Four bought roller tracks are screwed to a chute from below, and two of them have to slide 40 mm sideways when the pack size changes. The operator loosens the screws but takes nothing off. What holds those screws inside the track is your part: one per track, 400 a year.

Measured from the track's lower end:
- Two M4 screws come up through the floor at 14 and 78 mm. They stand 4.2 mm above it when tight.
- The channel is 15 mm wide inside. The wheels turn 10.5 mm above the floor and can't be removed, so no spanner gets in.
- The part is pushed in from the channel's end.

The load is small: a few 100 g packs and the odd bump. Indoors, wiped with a damp cloth.

Nobody can hold a nut under those wheels, so it has to hold itself. Two loose nuts could turn or drop once the screws are slack. One bar with both threads can do neither.

The bar is 14 mm wide in a 15 mm channel, so it slides in easily but can't rotate. It is 80 mm long, which leaves 8 mm beyond each thread's centre and keeps its end 6 mm inside the track.

At 3 mm thick it holds four turns of M4 thread, enough for this load, and the screws' tips still come through by 1.2 mm. Everything stays well below the wheels.

I use stainless steel 304 because of the damp cloth. Laser cutting gives the outline with 2 mm corners, and the threads, 64 mm apart, are tapped in a jig.

CAD program (CadQuery, mm):

```python
"""Track nut. A bar in a track's channel that takes both its screws, so that it can neither turn nor drop while the track is moved.
x counts from the track's upper end, which is 266 from the lower end that the brief measures from; z = 0 is the channel's floor."""

import cadquery as cq

TRACK_SCREWS = (188, 252)
TRACK_NUT = (80, 14, 3)

result = (
    cq.Workplane("XY")
    .center(sum(TRACK_SCREWS) / 2, 0)
    .box(*TRACK_NUT, centered=(True, True, False))
    .edges("|Z")
    .fillet(2)
    .cut(
        cq.Workplane("XY")
        .pushPoints([(x, 0) for x in TRACK_SCREWS])
        .circle(4 / 2)
        .extrude(TRACK_NUT[2])
    )
)
```
